This wheel takes the first 36 to 1 reduction in a small greased gear case. Heights are from the driving worm's axis.

- Driving worm: hardenable steel, single start, right-handed, module 1, 20°, 12 mm pitch diameter, 4.8° lead angle. Its axis passes 24 mm from the wheel's. It turns at up to 4,600 rpm, both ways.
- Shaft: 7.99 mm, with a shoulder at -4 mm and a 3 mm cross-pin hole at +9 mm.
- A ball bearing begins at +20 mm. Its inner ring is 10.6 mm across outside, and its outer ring starts at 11 mm. The wheel must pass the shaft's upward thrust of 40 N to the inner ring only.
- Torque on the shaft: about 41 N mm.
- One per machine, 2,000 a year.

Sliding sets the material. At 4,600 rpm a 12 mm worm rubs at 2.9 m/s, so I use phosphor bronze against the steel. Tooth load is only 41 / 18 = 2.3 N.

The blank is turned with its bore reamed to 8 mm, then hobbed with 36 teeth at 4.8°, over a face 8 mm wide and 38 mm across. The teeth are plain helical, not hollowed to wrap the worm, so the wheel's exact height on the shaft doesn't matter.

A 16 mm hub runs up to +14 mm and gives the cross pin a wall to hold in. From there a 10.4 mm nose goes on to +19.7 mm. It is narrower than the bearing's inner ring, so it can't rub the outer one, and it carries upward thrust without a separate spacer. The remaining 0.3 mm lets the case close without squeezing the bearings.

The model, in build123d:

```python
"""First worm wheel."""

from collections import namedtuple
from math import acos, cos, degrees, pi, radians, sin, tan
from build123d import *

O = (0, 0, 0)
UP = (0, 0, 1)
LEFT = (-1, 0, 0)
SIDES = (-1, 1)
COARSE = {3: 0.5, 4: 0.7, 5: 0.8, 6: 1, 8: 1.25}
Bore = namedtuple("Bore", "at way d depth kind through edge pitch", defaults=("drill", False, 0, 0))


def polar(radius, angle, z=0):
    return (radius * cos(radians(angle)), radius * sin(radians(angle)), z)


def steps(start, *lands, edge=0.4, inside=False):
    """A turned outline as (diameter, z), from lands (diameter, end), with its proud corners chamfered."""
    points, way = [], -1 if inside else 1
    for k, (d, end) in enumerate(lands):
        proud = [not 0 <= j < len(lands) or way * (d - lands[j][0]) > 4 * edge for j in (k - 1, k + 1)]
        points += [(d - 2 * way * edge, start), (d, start + edge)] if proud[0] else [(d, start)]
        points += [(d, end - edge), (d - 2 * way * edge, end)] if proud[1] else [(d, end)]
        start = end
    return points


def on(at, way=UP, x=None):
    """The place whose z axis runs from a point along a way."""
    return Location(Plane(origin=at, z_dir=way, x_dir=x))


module, pressure_angle, backlash = 1, 20, 0.12
tooth_pitch = pi * module
drive_z = 78
first_teeth = 36
wheel_face = 8
lead_angle = 4.8
case_top = 98
wheel_pin_z = drive_z + 9
first_wheel_outline = steps(-wheel_face / 2, ((first_teeth + 2) * module, wheel_face / 2), (16, 14), (10.4, case_top - drive_z - 0.3), edge=0.3)
first_wheel_bore = steps(-wheel_face / 2, (8, first_wheel_outline[-1][1]), edge=0.3, inside=True)
first_wheel_holes = [Bore((8, 0, wheel_pin_z - drive_z), LEFT, 3, 16, through=True)]


def half_section(outline, bore=None):
    """The sketch that a turned shape is revolved from; both lists are (diameter, z) with z rising."""
    (_, low), (_, high) = outline[0], outline[-1]
    inside = list(bore or [(0, low), (0, high)])
    if inside[0][1] > low + 1e-6:
        inside = [(0, low), (0, inside[0][1])] + inside
    if inside[-1][1] < high - 1e-6:
        inside += [(0, inside[-1][1]), (0, high)]
    points = list(dict.fromkeys((round(d / 2, 5), round(z, 5)) for d, z in outline + inside[::-1]))
    with BuildSketch(Plane.XZ, mode=Mode.PRIVATE) as section:
        Polygon(*points, align=None)
    return section.sketch


def spin(outline, bore=None, at=O, way=UP, mode=Mode.ADD):
    revolve(on(at, way) * half_section(outline, bore), Axis(at, way), mode=mode)


def pitch_of(hole):
    return hole.pitch or COARSE[hole.d]


def pilot_of(hole):
    """Diameter and depth of the drill that goes first."""
    if hole.kind == "tap":
        return round(hole.d - pitch_of(hole) - 0.001, 1), hole.depth + (0 if hole.through else 3 * pitch_of(hole))
    if hole.kind == "ream":
        return round(hole.d - (0.1 if hole.d <= 6 else 0.2 if hole.d <= 13 else 0.5), 1), hole.depth + (0 if hole.through else 0.8)
    return hole.d, hole.depth


def cut_holes(holes):
    for hole in holes:
        d, depth = pilot_of(hole)
        outline = [(hole.d + 2 * hole.edge, 0), (hole.d, hole.edge), (hole.d, hole.depth)]
        if not hole.through and hole.kind not in ("flat", "bore"):
            outline += [(hole.d, depth) if hole.kind == "ream" else (d, hole.depth), (d, depth), (0, depth + 0.3 * d)]
        spin(outline, at=hole.at, way=hole.way, mode=Mode.SUBTRACT)


def gear_sketch(teeth, shift=0):
    """Involute teeth, one of them on +x, drawn a little past the blank's rim."""
    pitch_r = teeth * module / 2
    base, root, tip = pitch_r * cos(radians(pressure_angle)), pitch_r + (shift - 1.25) * module, pitch_r + (shift + 1.1) * module
    involute = lambda r: tan(acos(min(base / r, 1))) - acos(min(base / r, 1))
    thick = tooth_pitch / 2 + 2 * shift * module * tan(radians(pressure_angle)) - backlash
    half = lambda r: degrees(thick / 2 / pitch_r + involute(pitch_r) - involute(r))
    foot = max(base, root + 0.35)
    flank = [(root, half(foot) + degrees(0.15 / root)), *[(r, half(r)) for r in (foot, (foot + tip) / 2, tip)]]
    with BuildSketch(mode=Mode.PRIVATE) as sketch:
        with BuildLine():
            for k in range(teeth):
                a, b = ([polar(r, 360 * k / teeth + s * turn) for r, turn in flank] for s in SIDES)
                for side in (a, b):
                    Line(*side[:2])
                    ThreePointArc(*side[1:])
                Line(a[-1], b[-1])
                Line(b[0], polar(root, 360 * (k + 1) / teeth - flank[0][1]))
        make_face()
    return sketch.sketch


def cut_teeth(teeth, low, high, shift=0, helix=0):
    """Takes the gaps out of a turned blank between two heights."""
    gaps = Face(Wire.make_circle(teeth * module / 2 + 3), [gear_sketch(teeth, shift).face().outer_wire()])
    twist = degrees((high - low) * tan(radians(helix)) / (teeth * module / 2))
    gaps = Pos(0, 0, low) * Rot(0, 0, -twist / 2) * gaps
    if helix:
        add(Solid.extrude_linear_with_rotation(gaps, (0, 0, low), (0, 0, high - low), twist), mode=Mode.SUBTRACT)
    else:
        extrude(gaps, amount=high - low, dir=UP, mode=Mode.SUBTRACT)


with BuildPart() as wheel:
    spin(first_wheel_outline, first_wheel_bore)
    cut_teeth(first_teeth, -wheel_face / 2 - 1, wheel_face / 2 + 1, helix=lead_angle)
    cut_holes(first_wheel_holes)

result = wheel.part
```
